A clamp's rod is driven by air in a hard-anodised 20 mm bore, at up to 10 bar from either side. You are designing its piston, 1,200 a year.

Take the piston's front face as datum; it bears on a shoulder of the rod. Behind the shoulder the rod has an 8.96 mm spigot, 3 mm long, and then an M8 stud that ends at 15 mm. Sealing threadlocker on the stud locks the piston and keeps air from passing along the thread. The piston's rear face must lie at 16 mm, where it lands on a soft washer of 11.7 mm bore and 16 mm outside diameter.

It carries three bought rings: a rubber seal 20 x 14 x 2.25, a slit magnet ring 19.4 x 13.5 x 3 for outside switches, and a slit wear band 20 x 17 x 4. The band is the rod's rear bearing and takes up to 400 N sideways in clamping and about 1,000 N in a rare knock; the further it sits from the front bearing, the lower that load. The piston must be tightened from its rear face.

With the length fixed at 16 mm, the order of the rings is the main choice. The wear band goes at the back, 1.5 mm from the rear face, for the longest distance to the front bearing. The magnet sits in the middle and the seal at the front.

The piston is turned from 6061-T6, with grooves, seat and thread in one chucking, so the band runs true with the rod. The body is 19.6 mm across. That leaves 0.2 mm to the bore all round, so the band touches and the metal doesn't.

A 9 mm seat, 4 mm deep, centres the piston on the spigot, and the M8 thread takes the pull. The deepest groove, under the magnet, leaves 2.75 mm of wall round the thread. Two 2 mm holes on a 12.5 mm circle take a pin spanner. They are 3 mm deep and need no room outside the piston.

CAD program (build123d, mm):

```python
"""Piston. Z = 0 is its rear face; the front face, the brief's datum, is at Z = 16."""

from build123d import *

BORE = 20
EDGE = 0.3  # broken edges
LEAD_IN = 0.5
M8 = 8
PISTON_D, PISTON_L = 19.6, 16
BAND_AT, BAND_W, BAND_ROOT_D = 1.5, 4, 17
MAGNET_AT = 7
MAGNET_W = 3
MAGNET_ROOT_D = 13.5
SEAL_AT = 11.7
SEAL_ROOT_D = 14
SEAL_GROOVE_W = 2.8
GROOVE_PLAY = 0.1
PISTON_GROOVES = ((BAND_ROOT_D, BAND_AT, BAND_W + GROOVE_PLAY), (MAGNET_ROOT_D, MAGNET_AT, MAGNET_W + GROOVE_PLAY), (SEAL_ROOT_D, SEAL_AT, SEAL_GROOVE_W))
PISTON_SEAT_DEPTH = 4
SPANNER_HOLE_D, SPANNER_HOLE_DEPTH, SPANNER_PITCH = 2, 3, 12.5
SPIGOT_D = 9
ON_BASE = (Align.CENTER, Align.CENTER, Align.MIN)


def half_section(*points):
    """The sketch of a turned piece, from (diameter, z) corners."""
    with BuildSketch(Plane.XZ) as sketch:
        with BuildLine():
            Polyline([(d / 2, z) for d, z in points], close=True)
        make_face()
    return sketch.sketch


def ring_section(inner, outer, z, width):
    """The sketch of a plain ring or groove."""
    return half_section((inner, z), (outer, z), (outer, z + width), (inner, z + width))


def rims(part, d, *heights):
    """The circular edges of one diameter about Z at these heights."""
    circles = part.edges().filter_by(GeomType.CIRCLE)
    return [e for e in circles if abs(2 * e.radius - d) < 1e-4 and any((e.arc_center - Vector(0, 0, z)).length < 1e-4 for z in heights)]


with BuildPart() as piston:
    Cylinder(PISTON_D / 2, PISTON_L, align=ON_BASE)
    for root, at, width in PISTON_GROOVES:
        revolve(ring_section(root, BORE, at, width), Axis.Z, mode=Mode.SUBTRACT)
    with Locations((0, 0, PISTON_L)):
        CounterBoreHole(M8 / 2, SPIGOT_D / 2, PISTON_SEAT_DEPTH)
    chamfer(rims(piston, PISTON_D, PISTON_L) + rims(piston, SPIGOT_D, PISTON_L), LEAD_IN)
    chamfer(rims(piston, PISTON_D, 0), EDGE)
    with PolarLocations(SPANNER_PITCH / 2, 2):
        Cylinder(SPANNER_HOLE_D / 2, SPANNER_HOLE_DEPTH, align=ON_BASE, mode=Mode.SUBTRACT)

result = piston.part
```
